A steam autoclave drives out its air, and later its steam, through a solenoid valve at the back of the chamber, and this line carries both to a hose nipple in the cabinet's right wall at up to 134 °C. From the chamber's axis and the floor, the valve has a compression socket for 8 mm tube that opens to the left, 212 mm behind the axis and 442 mm up, with its mouth 29 mm and its bottom 17 mm left of the axis; the nipple has an 8.1 mm bore that opens to the left 226 mm right of the axis, 185 mm behind it and 155 mm up. The valve's own passage is 4 mm, an upright 12 mm pipe, fitted after this line, stands 80 mm left of the axis and 216 mm behind it, and the yearly need is 1,500.

Valve and nipple both open to the left, so both ends of this tube point right. With the nipple already welded on, the whole line comes in from the back and slides home in one move to the right, into the valve and through the wall together.

It is 304 tube, 8 mm outside with a 1 mm wall. The 6 mm bore has 2.25 times the area of the valve's 4 mm passage, so the valve governs the flow.

The nipple lies 27 mm further forward than the valve. I lean the long leg by that much over its 287 mm drop, which needs only two bends, both 90° and in one plane. Their radius is 24 mm, three tube diameters. The leg stands 58 mm left of the axis, 12 mm clear of the upright pipe.

At the valve 12 mm of tube enters the socket, and at the other end 12 mm lies inside the nipple, where it is welded.

The part in FreeCAD (millimetres):

```python
"""Vent tube."""

import FreeCAD as App
import Part
from FreeCAD import Vector
import math

CAB = 490
WALL = CAB / 2
EXHAUST_Y = 185
EXHAUST_Z = 155
PIPE_Y = 212
STEAM_Z = 442
VENT_D = 8
VENT_BEND = 24
VENT_X = -58
VENT_IN = -17
VENT_PATH = [
    Vector(VENT_IN, PIPE_Y, STEAM_Z),
    Vector(VENT_X, PIPE_Y, STEAM_Z),
    Vector(VENT_X, EXHAUST_Y, EXHAUST_Z),
    Vector(WALL - 7, EXHAUST_Y, EXHAUST_Z),
]
points = VENT_PATH
radius = VENT_BEND
d = VENT_D
bore = VENT_D - 2

# Straight runs joined by arcs; both corners are right angles
edges = []
start = points[0]
for before, corner, after in zip(points, points[1:], points[2:]):
    u = (before - corner).normalize()
    v = (after - corner).normalize()
    bend_start = corner + u * radius
    bend_mid = corner + (u + v) * (radius * (1 - math.sqrt(0.5)))
    bend_end = corner + v * radius
    edges.append(Part.makeLine(start, bend_start))
    edges.append(Part.Arc(bend_start, bend_mid, bend_end).toShape())
    start = bend_end
edges.append(Part.makeLine(start, points[-1]))
path = Part.Wire(edges)


def rod(diameter):
    profile = Part.Wire([Part.makeCircle(diameter / 2, points[0], points[1] - points[0])])
    return path.makePipeShell([profile], True, False)


result = rod(d).cut(rod(bore))
Part.show(result)
```
